When a pipe crawler dies underground, its tether's strength member drags it out. Design the piece that the shackle hooks to.

It mounts on the flat rear plate of the chassis, on two M4 threads 16 mm apart on a level line. Take the middle of that line as the datum. The shackle has a 6 mm pin that stands upright, and needs its centre about 17 mm behind the plate.

The pull is 200 N straight rearward. Keep it low, 10 to 13 mm below the screws, away from the electrical plug above.

Room: a valve's seal begins 7 mm above the screw line, and the chassis floor, 0.2 mm proud of the plate, begins 13.5 mm below it. Behind the plate there is free space.

It works in dirty water. We need 60 a year.

A bent angle does this in one piece: an upright leg on the plate and a level leg with the eye. I laser it from 2.28 mm 304 stainless, which stands dirty water without paint, and bend it once.

The level leg lies 13 mm below the screws, 0.5 mm clear of the floor's edge. The upright leg ends 6 mm above them, 1 mm short of the valve's seal.

The pull acts 11.9 mm below the screws and bends the upright leg. Through the two 4.5 mm holes, 19 mm of the 28 mm width is left, so the stress is 200 × 11.9 / 16.5 = 144 MPa, against a yield near 210. That section sets width and thickness.

The eye is 8 mm, loose on the 6 mm pin, with 5 mm of metal behind it. There the shear is only 200 / (2 × 5 × 2.28) = 9 MPa. The level leg's free corners are rounded by 8 mm so that the shackle can swing.

The part in build123d (millimetres):

```python
"""Tether anchor. A bent eye for the tether's strength member. Z points rearward from the rear plate, Y up from its screws."""

from build123d import *

UNDER = (Align.CENTER, Align.CENTER, Align.MAX)
CLEAR = {2: 2.4, 2.5: 2.9, 3: 3.4, 4: 4.5}
ANCHOR_T, ANCHOR_W, ANCHOR_H, ANCHOR_L, ANCHOR_EYE, ANCHOR_EYE_AT = 2.28, 28, 6, 26, 8, 17
ANCHOR_SCREWS_X = (-8, 8)
ANCHOR_DROP = 13
ANCHOR_R = 3


def cut(d, depth):
    """A plain hole, down from the current locations."""
    Cylinder(d / 2, depth, align=UNDER, mode=Mode.SUBTRACT)


with BuildPart() as anchor:
    with BuildSketch(Plane.YZ) as angle:
        with Locations((-ANCHOR_DROP, 0)):
            Rectangle(ANCHOR_DROP + ANCHOR_H, ANCHOR_T, align=Align.MIN)
            Rectangle(ANCHOR_T, ANCHOR_L, align=Align.MIN)
        fillet(angle.vertices().sort_by_distance((-ANCHOR_DROP + ANCHOR_T, ANCHOR_T, 0))[0], ANCHOR_T)
        fillet(angle.vertices().sort_by_distance((-ANCHOR_DROP, 0, 0))[0], 2 * ANCHOR_T)
    extrude(amount=ANCHOR_W / 2, both=True)
    fillet(anchor.edges().filter_by(Axis.Y).group_by(Axis.Z)[-1], ANCHOR_EYE)
    fillet(anchor.edges().filter_by(Axis.Z).group_by(Axis.Y)[-1], ANCHOR_R)
    with Locations([(x, 0, ANCHOR_T) for x in ANCHOR_SCREWS_X]):
        cut(CLEAR[4], ANCHOR_T)
    with Locations(Plane((0, -ANCHOR_DROP, ANCHOR_EYE_AT), z_dir=(0, -1, 0))):
        cut(ANCHOR_EYE, ANCHOR_T)

result = anchor.part
```
